A lift carriage lands on two rubber buffers at each end of its travel. This part must take over when the buffers have given too far.

- Datum: the flat steel face on which the buffers stand.
- Buffers: 30 mm in diameter, 20 mm high, centred 38 mm to either side. They bulge when pressed.
- Contact must begin once the buffers have been squeezed by 4 mm.
- The carriage strikes with a flat steel face, 35 x 110 mm, centred over the buffers.
- Worst push: 12 kN, from the full force of the drive and the carriage's weight.
- Indoors, with grease and dust.
- Two per lift, 300 a year.

Rubber sets the height: 20 mm less 4 mm of squeeze leaves 16 mm. The rest is a matter of a plain steel block that cannot be crushed or knocked loose.

I use S235 flat bar, sawn to 30 x 30 x 16 mm and welded to the buffers' face. The 12 kN over 900 mm² is 13 MPa, so mild steel needs no hardening for rare contact. The 30 mm side stays within the 35 mm depth of the carriage's striking face.

Each buffer's near edge is 23 mm from the middle and the block ends at 15, which leaves 8 mm for the rubber to bulge. A screw-on stop could work loose and change the height; this one has no holes or threads. The square outline lets it be welded on from any side.

The part in build123d (millimetres):

```python
"""Hard stop. z = 0 is the welded side, on the buffers' face; the block is drawn hanging from it, and its striking side is z = -16."""

from build123d import *

BUFFER_D = 30
BUFFER_H = 20
OVERRUN = 4
OVER = 0.2
HIGH = (Align.CENTER, Align.CENTER, Align.MAX)
CUT = Mode.SUBTRACT


def pilot(h):
    """The diameter and the full depth to which a hole is drilled first."""
    if h.tap:
        return round((h.d - h.pitch) * 10 + 0.01) / 10, h.depth + 3 * h.pitch * h.blind
    return (h.d - 0.2, h.depth + 0.5 * h.blind) if h.ream else (h.d, h.depth)


def drill(*sets):
    for h in sets:
        r, (core, end) = h.d / 2, pilot(h)
        mouth = [(h.bore[0] / 2, OVER), (h.bore[0] / 2, -h.bore[1]), (r, -h.bore[1])] if h.bore else [(h.sink / 2 + OVER, OVER), (r, r - h.sink / 2)] if h.sink else [(r, OVER)]
        floor = [(core / 2, -h.depth), (core / 2, -end), (0, -end - 0.3 * core)] if h.blind else [(0, -h.depth)]
        tool = Solid.revolve(Face(Wire.make_polygon([(x, 0, z) for x, z in [(0, OVER), *mouth, (r, -h.depth), *floor]])), 360, Axis.Z)
        with Locations(*h.spots):
            add(tool, mode=CUT)


def bar(length, width, height, *sets):
    with BuildPart() as piece:
        Box(length, width, height, align=HIGH)
        drill(*sets)
    return piece.part


HARD_STOP = (BUFFER_D, BUFFER_D, BUFFER_H - OVERRUN)

result = bar(*HARD_STOP)
```
